A lift arm, 6 mm thick, sits by an 11 mm square hole with 1.6 mm corner radii on the squared end of a shaft, and this part keeps it there. The shaft's end lies 0.2 mm below the arm's outer face and has an M5 thread, whose cap screw has a thread-lock patch and a head 8.5 mm across. The square carries all the torque; the part sees the screw's pull and the side load, up to 150 N if the sewer crawler rolls over and rests on its camera. It lives in sewage, and 300 are needed a year.

The screw's head is 8.5 mm across and would bear only on the shaft, inside the 11 mm square, so something wider has to bridge the hole. Across its rounded corners the hole measures 14.2 mm. A disc of 21 mm covers that and still bears on 2.9 mm of arm at each corner.

Because the shaft ends 0.2 mm short, the disc presses on the arm and not on the shaft, and the screw takes up the play.

Two millimetres is thick enough if the screw is tightened to 2 N m and no more. It then pulls with about 2 / (0.2 x 0.005) = 2000 N, and with the side load the disc bears 2150 N. The head presses at a mean radius of 3.5 mm and the hole's edge holds at about 6.2 mm, so the section across the disc's middle bends under 2150 x 2.7 / 3.14 = 1850 N mm. Its modulus is (21 - 5.5) x 2² / 6 = 10.3 mm³, which makes 180 MPa, and 303 yields at about 240 MPa. At 4 N m, usual for a stainless M5, it would be about 345 MPa and the disc would yield. The patch keeps the screw from working loose at the lower torque. The bore is 5.5 mm for the M5 screw, and both outer edges have a 0.5 mm chamfer, so the disc fits either way round. It is turned from 303 bar, which cuts freely and needs only passivating.

The model, in build123d:

```python
"""Arm cap."""

import math
from build123d import *

def path(corners, closed=True):
    """Lines through (u, v); a third number rounds that corner, or chamfers it if negative."""
    points, runs = [Vector(*c[:2]) for c in corners], []
    for k, (c, p) in enumerate(zip(corners, points)):
        if len(c) < 3:
            runs.append((p, None, p))
            continue
        a, b = (points[k - 1] - p).normalized(), (points[(k + 1) % len(points)] - p).normalized()
        half = math.radians(a.get_angle(b)) / 2
        back = c[2] / math.tan(half) if c[2] > 0 else -c[2]
        runs.append((p + a * back, p + (a + b).normalized() * (c[2] / math.sin(half) - c[2]) if c[2] > 0 else None, p + b * back))
    edges = []
    for k, (start, middle, end) in enumerate(runs):
        if (end - start).length > 1e-6:
            edges.append(Edge.make_line(start, end) if middle is None else Edge.make_three_point_arc(start, middle, end))
        if (closed or k + 1 < len(runs)) and ((following := runs[(k + 1) % len(runs)][0]) - end).length > 1e-6:
            edges.append(Edge.make_line(end, following))
    return Wire(edges)


def outline(*corners):
    turning = sum(a[0] * b[1] - a[1] * b[0] for a, b in zip(corners, corners[1:] + corners[:1]))
    return Sketch() + Face(path(corners if turning > 0 else corners[::-1]))


def turn(*corners, mode=Mode.ADD):
    revolve(Plane.XZ * outline(*corners), Axis.Z, mode=mode)


bore = 5.5
outside = 21
long = 2
edge = 0.5

with BuildPart() as ring:
    turn((bore / 2, 0), (outside / 2, 0, -edge), (outside / 2, long, -edge), (bore / 2, long))

result = ring.part
```
